Two flat plates form the hub of a spraying drone. Posts hold them apart at the rim, and four more carry a removable hatch in the middle.

Requirements:
- Facing surfaces of the plates: 40 mm apart.
- Each plate is 2 mm thick and is held by an M3 button-head screw, 8 mm long, at each end of the post.
- The hatch screws are undone often.
- Near the hatch posts, the edge of a live circuit board passes 6.8 mm from the post's axis.
- The full drone, 7.1 kg, may be lifted by its roof. One post may take all of it: 70 N of pull.
- Spray mist and dust, 5 to 40 °C.
- 100 a year.

The length is set at 40 mm; the diameter is mine. At 6 mm, an M3 thread leaves a 1.5 mm wall, and the pull gives 70 N / 21 mm² = 3.3 MPa. The post's side then stays 3.8 mm from the board's edge.

It is turned from 6061 bar and faced at both ends, because the faces set the gap between the plates. Aluminium keeps a thread that is opened often, where a plastic post would wear.

Nothing on the round post keeps it from turning, so a tight hatch screw can unscrew the post from the lower plate instead of coming out. The hatch posts' lower screws are therefore set with medium-strength thread-locking compound, and the hatch screws with low-strength. The lower screws get a day to cure before a hatch screw is first undone, and the hatch screws get a fresh drop each time the hatch is closed.

The screws reach 6 mm into each end. The threads are 8 mm deep, so no screw bottoms before it clamps, and the tap drill goes 2 mm further to give the tap its run-out. The middle 20 mm stays solid. Both outer edges have a 0.3 mm chamfer.

The model, in CadQuery:

```python
"""Hub spacer."""

import cadquery as cq

M3 = 3
HUB_GAP = 40
SPACER_D = 6
SPACER_THREAD = 8


def blind_thread(body, face, depth):
    """An M3 thread, with its tap drill 2 mm deeper."""
    return body.faces(face).workplane().cboreHole(2.5, M3, depth, depth + 2)


part = cq.Workplane("XY").circle(SPACER_D / 2).extrude(HUB_GAP)
part = part.edges("%CIRCLE").chamfer(0.3)
# Under the hatch, the lower screw is set with medium-strength thread-locking compound and the hatch screw with low-strength
part = blind_thread(part, "<Z", SPACER_THREAD)
part = blind_thread(part, ">Z", SPACER_THREAD)

result = part
```
